Under each fertilizer bin of a field robot there's a hand-operated shut-off slide, and under that a metering unit. The part wanted is the flange at the bin's foot. It's 120 a year.

Take the middle of the outlet as datum, x to the rear. The bin's funnel ends in a rectangle of 140 (x) by 160 and is welded on top. The meter's mouth is 116 by 140. The slide runs directly against your underside and pulls out to the front; a felt strip at x = -89, 10 wide and 60 long, presses it up against you. M5 screws come from below at y = ±90, with x = -45, 0 and 45. There is no room for loose nuts, as the funnel overhangs. A full bin puts 245 N of granules on it. Rain and fertilizer reach it.

The underside is a sliding face, so the part has to be flat with nothing standing proud. I make it a plain frame of 2 mm S235, laser cut.

The opening is 116 x 140, the same as the meter's mouth, so no edge of the meter stands in the flow. That leaves a ledge 12 and 10 mm wide inside the funnel's end, where its walls are welded on.

Outside it is 176 x 194. It isn't symmetrical: the front edge is at -98, so that the felt strip at -89 has something to press the slide against, while the rear ends at 78. Sideways, 97 mm gives the screw holes an edge.

Those six holes are 7 mm, for blind rivet nuts with flush heads, set from below. They need no access under the funnel and leave the slide's face smooth. 245 N spread over the frame hardly loads it. It is coated with the bin.

The model, in CadQuery:

```python
"""Bin floor. A frame round the funnel's end."""

import cadquery as cq

THICK_SHEET = 2
RIVET_NUT = 7
OPENING, BIN_FLANGE = (116, 140), (-98, 78, 194)  # the way into the meter; front, rear and width of the bin's flange
METER_SCREW = (45, 90)


def corners_of(x, y):
    return [(i * x, j * y) for j in (-1, 1) for i in (-1, 1)]


BIN_SCREWS = [(0, -METER_SCREW[1]), (0, METER_SCREW[1])]  # hold the bin and its slide when the meter is off
FLANGE_HOLES = corners_of(*METER_SCREW) + BIN_SCREWS


def bin_flange():
    front, rear, width = BIN_FLANGE
    return (
        cq.Workplane("XY")
        .center((front + rear) / 2, 0)
        .rect(rear - front, width)
        .extrude(THICK_SHEET)
        .edges("|Z")
        .fillet(4)
    )


opening = cq.Workplane("XY").rect(*OPENING).extrude(THICK_SHEET).edges("|Z").fillet(2)

result = (
    bin_flange()
    .cut(opening)
    .faces(">Z")
    .workplane(origin=(0, 0, 0))
    .pushPoints(FLANGE_HOLES)
    .hole(RIVET_NUT)
)
```
